The top bowl of a stacked lunch carrier needs a cover that also passes the clamping force into the stack. Heights are from the top of the bowl's rim, a 2 mm roll 113 mm across outside. Two carrying straps, 18 mm wide, swing in from opposite sides about axes 148 mm below the rim. Shut, the flat undersides of their shoulders lie 1.35 mm above the rim and reach in to 45.7 mm from the centre, each pressing down with up to 70 N. A guide on each strap comes within 58 mm of the centre, between 0.1 mm above the rim and 13.9 mm below it. Steam, food acids and a dishwasher are daily conditions; 100,000 are needed yearly.

Two straps push down near the edge and slide in from the side, so the top is shaped for them. It is flat where the shoulders bear, and from a radius of 47 mm it curves down into a 7° slope, about 1 mm lower by the edge, so that they ride up instead of catching.

I use 304 stainless sheet, 0.5 mm, drawn and embossed in one stroke. A sunk ring, 1.5 mm deep between radii of 21.5 and 42 mm, stiffens the flat top. The depth is three sheet thicknesses and the sides slope, which suits a single stroke.

The skirt is 113.5 mm inside, 0.5 mm over the rim, and the rim seats in the rounded corner. The skirt is 114.5 mm outside, inside the guides. Its edge is curled outwards into a lip 117.5 mm across, too wide to pass the guides. The lid is therefore 20 mm deep, which puts the lip nearly 3 mm below them.

The model, in CadQuery:

```python
"""Lid. The origin is the centre of its flat top, 1.35 mm above the top of the bowl's rim; Z points up."""

from math import atan2, cos, copysign, radians, sin, tan
import cadquery as cq

SHELL_T = 0.5
BOWL_R = 55
RIM_CURL = 1
RIM_ANGLE = 297  # the curl is closed down onto the wall
RIM_R = BOWL_R - SHELL_T + RIM_CURL
FIT = 0.25  # a side, lid over rim
LID_H = 20
LID_R = RIM_R + RIM_CURL + FIT + SHELL_T
LID_CORNER = 2
RING_R, DISC_R = 42, 21.5
EMBOSS_DEPTH, EMBOSS_RUN, EMBOSS_BLEND = 1.5, 2, 2
CROWN_R, CROWN_ANGLE, CROWN_BLEND = 49, 7, 35
CROWN_H = (LID_R - CROWN_R) * tan(radians(CROWN_ANGLE))
LID_TOP = [(0, 0, 0), (DISC_R, 0, EMBOSS_BLEND), (DISC_R + EMBOSS_RUN, -EMBOSS_DEPTH, EMBOSS_BLEND),
           (RING_R - EMBOSS_RUN, -EMBOSS_DEPTH, EMBOSS_BLEND), (RING_R, 0, EMBOSS_BLEND),
           (CROWN_R, 0, CROWN_BLEND), (LID_R, -CROWN_H, LID_CORNER)]


def arc(x, y, heading, radius, turn):
    """Start, middle and end (x, y, heading) of an arc; a positive radius and turn go left."""
    cx, cy = x - radius * sin(heading), y + radius * cos(heading)
    headings = (heading, heading + turn / 2, heading + turn)
    return [(cx + radius * sin(h), cy - radius * cos(h), h) for h in headings]


def rounded(corners):
    """The arcs of a line through corners (x, y, radius)."""
    arcs = []
    for (x0, y0, _), (x, y, r), (x1, y1, _) in zip(corners, corners[1:], corners[2:]):
        heading = atan2(y - y0, x - x0)
        turn = atan2(y1 - y, x1 - x) - heading
        radius = copysign(r, turn)
        setback = radius * tan(turn / 2)
        arcs += arc(x - setback * cos(heading), y - setback * sin(heading), heading, radius, turn)
    return arcs


def sheet_section(profile, thickness):
    """The section of a sheet to the left of a profile of lines and arcs; a negative thickness lies to the right."""
    near = [(x, y) for x, y, h in profile]
    far = [(x - thickness * sin(h), y + thickness * cos(h)) for x, y, h in profile]
    points = near[1:] + far[:0:-1]
    section = cq.Workplane("XZ").moveTo(*near[0])
    for start, middle, end in zip(points[::3], points[1::3], points[2::3]):
        section = section.lineTo(*start).threePointArc(middle, end)
    return section.lineTo(*far[0]).close()


corners = LID_TOP + [(LID_R, RIM_CURL - LID_H, 0)]
curl = arc(LID_R, RIM_CURL - LID_H, radians(-90), RIM_CURL - SHELL_T, radians(RIM_ANGLE))
thickness = -SHELL_T

profile = [(0, 0, 0)] + rounded(corners) + curl
result = sheet_section(profile, thickness).revolve(360, (0, 0, 0), (0, 1, 0))
```
